- An inner gripping layer for the jaw of a small robot claw. It adds a second edge beside the jaw's outer plate, so that objects do not twist.
- All positions are from the jaw's pivot, x toward the tip, y toward the jaw's back.
- It is held on two M3 spacers at (51.5, -9.1) and (61.9, -15.9).
- Its gripping edge must match the outer plate's: straight from (73.5, -41) to (60, -21), then an arc through (45, -13.5) to (27, -13), with 14 serrations 1.6 mm deep.
- A cross member spans the jaw's back. Its near edge is 16 mm along the line that starts at (30.5, 4.5) and runs through the two spacers; its underside is 4.3 mm above that line.
- Fixed pillars reach 18.2 mm from the pivot as the jaw turns.
- Grip at the tips: 6.3 N.
- Yearly need: 8,000.

The grip is only 6.3 N, so shape matters more than strength. A flat 1.5 mm plate of 6061-T6, cut by laser, gives the serrated edge directly and needs no second operation before tumbling.

The full-depth body begins 20 mm along the screw line, 4 mm clear of the cross member. From there back only a narrow tail goes on, passing under the member. This keeps the gripping edge whole as far as the arc's end, where a full-depth plate would run into the cross member.

The tail ends in a small hook. Its nearest corner is 19.4 mm from the pivot, so it passes the fixed pillars with about 1 mm to spare.

Two 3.2 mm holes take the spacers' screws, and two screws are enough to stop the plate from turning. Corners are rounded to 0.6 mm, since the user's hands touch them. The plate has no handed features, so one shape serves both jaws, front and rear.

The part in FreeCAD (millimetres):

```python
"""Finger. The inner layer of a jaw; its tail passes under the cross plate."""

import FreeCAD as App
import Part
from FreeCAD import Vector

M3_CLEAR = 3.2
JAW_SHEET = 1.5
JAW_SCREW, JAW_SCREW_PITCH, JAW_SLANT, JAW_EDGE = (30.5, 4.5), 12.5, -33, 4.8
JAW_BACK = (0, 41.5)  # ends of the straight back, along the screw line
JAW_TIP = [(77.5, -37.5), (77.5, -41.5), (75, -43)]
GRIP_LINE = [(73.5, -41), (60, -21), (45, -13.5), (27, -13)]
SERRATIONS, SERRATION_DEPTH = 14, 1.6
JAW_CORNER = 0.6
FINGER_TAIL = [(23, -14.5), (21, -13), (19, -14.5), (16, -11), (20, -7.5), (41, -7)]
FINGER_SHOULDER = 20  # along the screw line
SCREW_LINE = App.Placement(Vector(*JAW_SCREW), App.Rotation(Vector(0, 0, 1), JAW_SLANT))


def on_screw_line(along, off=0):
    point = SCREW_LINE.multVec(Vector(along, off, 0))
    return point.x, point.y


JAW_SCREWS = [on_screw_line(k * JAW_SCREW_PITCH) for k in range(4)]


def serrated_tip():
    """Corners from the end of the jaw's back, round its tip and along its serrated edge."""
    grip = [Vector(*p) for p in GRIP_LINE]
    line = Part.LineSegment(*grip[:2]).toShape()
    arc = Part.Arc(*grip[1:]).toShape()
    points = [on_screw_line(JAW_BACK[1], JAW_EDGE), *JAW_TIP]
    for k in range(2 * SERRATIONS + 1):
        share = k / (2 * SERRATIONS)
        edge, distance = line, share * (line.Length + arc.Length)
        if distance > line.Length:
            edge, distance = arc, distance - line.Length
        at = edge.Curve.parameterAtDistance(distance, edge.FirstParameter)
        along = edge.tangentAt(at)
        point = edge.valueAt(at) + Vector(-along.y, along.x, 0) * (SERRATION_DEPTH * (k % 2))
        points.append((point.x, point.y))
    return points


corners = [on_screw_line(FINGER_SHOULDER, JAW_EDGE), *serrated_tip(), *FINGER_TAIL]
outline = [Vector(*p) for p in corners[::-1]]
finger = Part.Face(Part.makePolygon(outline + outline[:1])).extrude(Vector(0, 0, JAW_SHEET))
upright = [e for e in finger.Edges if e.BoundBox.ZLength > JAW_SHEET / 2]
finger = finger.makeFillet(JAW_CORNER, upright)
for x, y in JAW_SCREWS[2:]:
    finger = finger.cut(Part.makeCylinder(M3_CLEAR / 2, JAW_SHEET + 2, Vector(x, y, -1)))

result = finger
Part.show(result)
```
